A lift-off tray covers the fan opening of an air box. A low frame round the opening locates and seals it; this is the frame's front member, and the rear takes one too. Datum: the opening's centre on the box's top, x along the member.
- Box top: opening edge y −210; 3.4 mm holes at y −222, x ±67 and ±201, riveted from above.
- End members: outer faces x ±248.8, running to y −247.5. They are 44.8 high, with a 13 wide lip on top and a 34 wide foot, both inward.
- Tray: inner face y −249, underside z 49. M4 screws come through it from outside at x ±241, z 39.
- Sealing tape 9 wide and 6 thick lies between member and tray, squeezed to 4.2.
- Once the frame is riveted, sealant from a gun closes its corner joints from inside and the edges of its feet.
- The tray comes off for each fan change. Only the outside can be reached.
- 6,000 a year.

The tape sets the height: 49 less 4.2 is 44.8 mm. One strip of 1 mm galvanised DX51D, laser cut and folded to a channel, gives the foot, the upright web and the lip for the tape. The web's outer face at y −248.8 leaves the tray 0.2 mm of play.

The lip is 13 mm wide, so the 9 mm tape lies clear of the bend. The foot is 34 mm wide, which puts the rivets 14 mm inboard of the lip, where the tool comes straight down, and still 7 mm from the foot's edge.

At the corners both members can't have lips and feet. Here they stop short, and only the web runs on, to 497.6 mm, across the ends of its neighbours. That free piece of web carries a clinched M4 nut at each end, so that the tray's screws need no hand inside.

These nuts sit at z 36.5, 2.5 mm below the brief's z 39. At z 39 it is only 5.8 mm from the hole's centre to the top of the web and 5.3 mm to the corner of the slot beside the lip, where an M4 clinch nut needs about 6.9 mm: the edge can bulge and the nut work loose and spin, out of reach under the tray. At z 36.5 it is 8.3 and 7.2 mm. The tray's designer is asked to bring the tray's screw holes down to z 36.5 too, in its side walls and in the ears of its ends behind them; at z 39 the screws would miss the nuts.

CAD program (build123d, mm):

```python
"""Curb side. Round the fan's axis. Its web runs on over the ends of its neighbours, and carries the tray's nuts there."""

from build123d import *

T = 1
RELIEF, SEAM = 2.5, 0.3
FIT = 0.2  # play a side where folded sheets nest
RIVET_HOLE = 3.4
CLINCH = {4: (5.4, 7.9, 2), 6: (8.7, 11, 4)}  # self-clinching nuts: shank, body, height
L = 1175
TRAY = 502
TRAY_SCREW_X = 241
TRAY_SCREW_Z = 36.5  # keeps the clinch nuts' centres 7 mm or more from the web's edges
DECK = TRAY - 2 * T
DECK_H = 50
GASKET_T = 6
GASKET_SQUEEZE = 1.8
CURB, CURB_H = DECK - 2 * (T + FIT), DECK_H - T - GASKET_T + GASKET_SQUEEZE
CURB_FOOT, CURB_LIP, CURB_LINE = 34, 13, 222
CURB_SIDE_RIVETS = (-201, -67, 67, 201)
UP = (Align.CENTER, Align.CENTER, Align.MIN)
TRAY_HOLES = [(x, TRAY_SCREW_Z) for x in (-TRAY_SCREW_X, TRAY_SCREW_X)]


def folded(plane, corners, width, middle=0, t=T, radius=None):
    """A bent strip of sheet, from its outside corners in the plane, counter-clockwise."""
    with BuildPart() as strip:
        with BuildSketch(plane.offset(middle)):
            add(bent_section(corners, t, radius or t))
        extrude(amount=width / 2, both=True)
    return strip.part


def bent_section(corners, t, radius):
    with BuildSketch() as section:
        with BuildLine():
            Polyline(*corners)
            offset(amount=t, side=Side.LEFT, kind=Kind.INTERSECTION)
        make_face()
        for corner in corners[1:-1]:
            fillet(section.vertices().sort_by_distance(corner)[1], radius)
            fillet(section.vertices().sort_by_distance(corner)[0], radius + t)
    return section.sketch


def pierce(plane, places, d):
    """Round holes through all, square to the plane, in the piece being built."""
    with BuildSketch(plane) as holes:
        with Locations(*places):
            Circle(d / 2)
    extrude(holes.sketch, amount=L, both=True, mode=Mode.SUBTRACT)


def curb_channel(length):
    y = CURB / 2
    return folded(Plane.YZ, [(CURB_LIP - y, CURB_H), (-y, CURB_H), (-y, 0), (CURB_FOOT - y, 0)], length)


lug = CURB_LIP - T
with BuildPart() as side:
    add(curb_channel(CURB - 2 * (CURB_LIP + SEAM)))
    with BuildSketch(Plane.XZ.offset(CURB / 2)), Locations((0, CURB_H / 2)):
        Rectangle(CURB, CURB_H - 2 * RELIEF)
        with GridLocations(CURB - lug, 0, 2, 1):
            Rectangle(lug, CURB_H)
    extrude(amount=-T)
    with GridLocations(CURB, 0, 2, 1):
        Box(2 * (CURB_FOOT + SEAM), CURB, RELIEF, align=UP, mode=Mode.SUBTRACT)
    pierce(Plane.XY, [(x, -CURB_LINE) for x in CURB_SIDE_RIVETS], RIVET_HOLE)
    pierce(Plane.XZ, TRAY_HOLES, CLINCH[4][0])

result = side.part
```
